A camera housing on the robot's head is closed at the back by a flat lid, 3 mm thick and printed in PA12, and drips must stay out. The housing's rim is 91 × 110 mm outside with 9 mm corners, and its wall is 2.5 mm thick.

Only two small screws hold the lid, in the middle of the two short sides. Round each is a stop of 7 mm diameter, centred 48 mm from the housing's middle, on which the lid comes to rest 1 mm above the rim. Whatever seals that gap must not lift the printed lid between the screws, and should stay with the lid when it is taken off. Two housings a robot, 80 a year.

With two screws for a rim 390 mm round, the seal has to be soft. Closed-cell foam is, and it does not soak up water. It is 1.5 mm thick, so beside the screws the stops leave it squeezed by a third, whatever force the fitter uses.

Along the long sides a 3 mm lid is too weak for it. Squeezed by a third, soft foam pushes back with about 0.03 N/mm², which is 10 N on each long side, 44 mm from the line through the screws. The foam there has a stiffness of 20 N/mm and the 3 mm lid only 15, so the lid lifts by 0.5 × 20 / 35 = 0.3 mm and leaves 0.2 mm of squeeze. With that lid the gasket misses the brief. Before the gasket is made, the lid must be changed to 6 mm, thickened outward, with screws 3 mm longer; this is asked of the lid's designer, and not yet done. The lid is then eight times as stiff, and lifts by about 0.1 mm, which leaves 0.4 mm of squeeze. Its inner face stays where it is, so the gasket has the same place and thickness under either lid.

The outline follows the rim, 91 × 110 mm with 9 mm corners. The band is 3 mm wide, half a millimetre more than the wall. Glued on half a millimetre askew, it still bears on at least 2 mm of the rim all round. It cannot be much wider: its inner edge passes the screw stops by only 0.5 mm.

It is cut from sheet by laser in one closed loop, without a joint that could leak, and glued to the lid.

CAD program (FreeCAD, mm):

```python
"""Pod gasket."""

import FreeCAD as App
import Part
from FreeCAD import Vector

POD_X, POD_HALF, POD_LONG, POD_ROUND = (63, 154), 55, 41, 9  # from and to; half height; half length
POD_WALL = 2.5
POD_GASKET = (1.5, 1)


def rounded_plate(half_x, half_z, start, end, radius):
    """A plate centred on the Y axis, from start to end along it, its four corners rounded."""
    plate = Part.makeBox(2 * half_x, end - start, 2 * half_z, Vector(-half_x, start, -half_z))
    corners = [e for e in plate.Edges if e.BoundBox.YLength > (end - start) / 2]
    return plate.makeFillet(radius, corners)


def make_pod_gasket():
    half = (POD_X[1] - POD_X[0]) / 2
    # the lid's inner face is at POD_LONG - 3, whether the lid is 3 or 6 mm thick
    start, end = POD_LONG - 3 - POD_GASKET[0], POD_LONG - 3
    inward = POD_WALL + 0.5
    outer = rounded_plate(half, POD_HALF, start, end, POD_ROUND)
    inner = rounded_plate(half - inward, POD_HALF - inward, start, end, POD_ROUND - inward)
    return outer.cut(inner)


result = make_pod_gasket()
Part.show(result)
```
